The filler of a drone's spray tank is shut by a loose lid with a foam seal under it. This ring screws the lid down. A gloved, wet hand opens it at every refill.

Heights are from the neck's end, on the neck's axis:

- Neck: HDPE, with a moulded buttress thread, nominally 130 × 6 mm, 3.5 mm deep, from 4.5 to 19 mm below the end. It is made 1.6 mm under size because the tank shrinks unevenly.
- Lid: 122 mm across. With the seal squeezed, its top lies 4.5 mm above the end.
- A post, 14 mm across, stands in the lid's middle. A rubber tether is held on it 3 mm above the lid's top.
- The lid should come away with the ring, and shouldn't turn on its seal while the ring is tightened.
- Farm chemicals and sun. 400 a year.

The ring is moulded in PP, which resists the chemicals and slides easily on an HDPE neck. Plain PP turns brittle in the sun, so it must be a UV-stabilised grade. An unscrewing core forms the buttress thread, so nothing is cut afterwards. The thread stops 3.5 mm below the rim, clear of the lid. A solid core that filled the 130 mm bore above it couldn't pass the thread's 123 mm crests, so loose segments round the core's tip form those 3.5 mm. They stay behind when the core unscrews and are picked out by hand, which 400 a year allow.

The skirt is 22 mm long and reaches 17.5 mm down the neck, over most of its thread. They share 13 mm of thread, so at a 6 mm pitch it comes free in little more than two turns. The thread's crests lie at 130 − 2 × 3.5 = 123 mm, so the 122 mm lid passes through them from below.

On top, a 3 mm rim with a 116 mm window presses on the outer 3 mm of the lid, right over the seal. Three spokes, 9 mm wide, run to an eye of 14.4 mm round the lid's post. The ring turns on the post while the lid stays still, and the tether above the eye keeps the two together.

Eighteen ribs, 2.5 mm proud of the 137 mm skirt, give a wet glove its grip.

The part in FreeCAD (millimetres):

```python
"""Cap ring. Its rim presses the lid on the seal, and three spokes keep the lid with it; z = 0 is their underside."""

import math
import FreeCAD as App
import Part
from FreeCAD import Vector

DRAFT = 0.6
NECK_D = 130
CAP_D, CAP_SKIRT, CAP_T, CAP_SPOKE, CAP_POST, CAP_RIB, CAP_WINDOW = 137, 22, 3, 9, 14, 2.5, 116
Z_AXIS = Vector(0, 0, 1)


def lean(depth, angle=DRAFT):
    return depth * math.tan(math.radians(angle))


def polygon_face(points):
    return Part.Face(Part.makePolygon(points + points[:1]))


def turned(profile):
    """A section [(r, z), ...] revolved about the z axis."""
    return polygon_face([Vector(r, 0, z) for r, z in profile]).revolve(Vector(0, 0, 0), Z_AXIS, 360)


def oblong(x0, x1, y0, y1, z):
    return [Vector(x0, y0, z), Vector(x1, y0, z), Vector(x1, y1, z), Vector(x0, y1, z)]


def drafted(x0, x1, y0, y1, z0, z1, angle=DRAFT):
    """A prism on an oblong that narrows from z0 to z1."""
    by = lean(abs(z1 - z0), angle)
    foot = oblong(x0, x1, y0, y1, z0)
    head = oblong(x0 + by, x1 - by, y0 + by, y1 - by, z1)
    sides = [[foot[k - 1], foot[k], head[k], head[k - 1]] for k in range(4)]
    return Part.makeSolid(Part.Shell([polygon_face(corners) for corners in [foot[::-1], head] + sides]))


def grip_ribs(d, z0, z1, count, high=1.0, wide=2.4):
    """Ribs for the fingers on a drafted ring."""
    rib = drafted(d / 2 - 1.5, d / 2 + high, -wide / 2, wide / 2, z0, z1)
    return [rib.rotated(Vector(0, 0, 0), Z_AXIS, k * 360 / count) for k in range(count)]


ring = Part.makeCylinder(CAP_D / 2 - 1, CAP_T).cut(Part.makeCylinder(CAP_WINDOW / 2, CAP_T))
spoke = Part.makeBox(CAP_WINDOW / 2 + 2, CAP_SPOKE, CAP_T, Vector(-1, -CAP_SPOKE / 2, 0))
spokes = [spoke.rotated(Vector(0, 0, 0), Z_AXIS, angle) for angle in (0, 120, 240)]
plate = ring.multiFuse([Part.makeCylinder(CAP_POST / 2 + 5, CAP_T)] + spokes)
plate = plate.cut(Part.makeCylinder(CAP_POST / 2 + 0.2, CAP_T)).removeSplitter()
plate = plate.rotated(Vector(0, 0, 0), Z_AXIS, 30)

b = NECK_D / 2
skirt = turned([(b, 0), (b + lean(CAP_SKIRT), -CAP_SKIRT), (CAP_D / 2, -CAP_SKIRT), (CAP_D / 2 - 0.4, CAP_T - 1), (CAP_D / 2 - 1.4, CAP_T), (b, CAP_T)])
ribs = grip_ribs(CAP_D, -CAP_SKIRT, CAP_T - 1.5, 18, CAP_RIB, 3.5)

result = plate.multiFuse([skirt] + ribs).removeSplitter()
Part.show(result)
```
